When an ATV's wheel hangs free, a rubber buffer on the damper rod ends the extension. Please design the plate that backs this buffer. Yearly need: 60,000.

The plate sits against the shoulder where the 12 mm rod steps down to an 8 mm spigot, with a 0.6 mm radius in the corner. The buffer lies above it round the rod, 23 mm across. Below it, on the spigot, is a sleeve 14.5 mm across. A nut clamps plate and sleeve against the shoulder with 9,400 N.

The buffer presses down with 620 N while the wheel hangs, and up to 2,500 N when a wheel drops. All of this moves in oil in a 28 mm bore, and the oil above the plate must get past it freely, at up to 0.5 litres a second.

A plain washer does this: 23 mm across, to back the whole buffer. That leaves 2.5 mm all round in the bore, or 200 mm², through which 0.5 litres a second flows at only 2.5 m/s.

The hole is 9.2 mm, the spigot plus the corner radius on each side. A closer hole would ride up on that radius and not sit flat on the shoulder.

The thickness follows from the knock. The plate overhangs the sleeve below it by 4.25 mm. If all 2,500 N acted at the rim, 2.5 mm of steel would see 2,500 × 4.25 / (2π × 7.25) × 6 / 2.5² = 224 MPa. S355 strip yields at 355, so it holds with margin. The plate is pierced, blanked and tumbled; in oil it needs no coating.

The part in CadQuery (millimetres):

```python
"""Rebound plate."""

import cadquery as cq

SPIGOT_D = 8
ROOT_R = 0.6
BUFFER_D = 23
PLATE_T = 2.5
d = BUFFER_D
bore = SPIGOT_D + 2 * ROOT_R
length = PLATE_T

result = cq.Workplane("XY").circle(d / 2).circle(bore / 2).extrude(length)
```
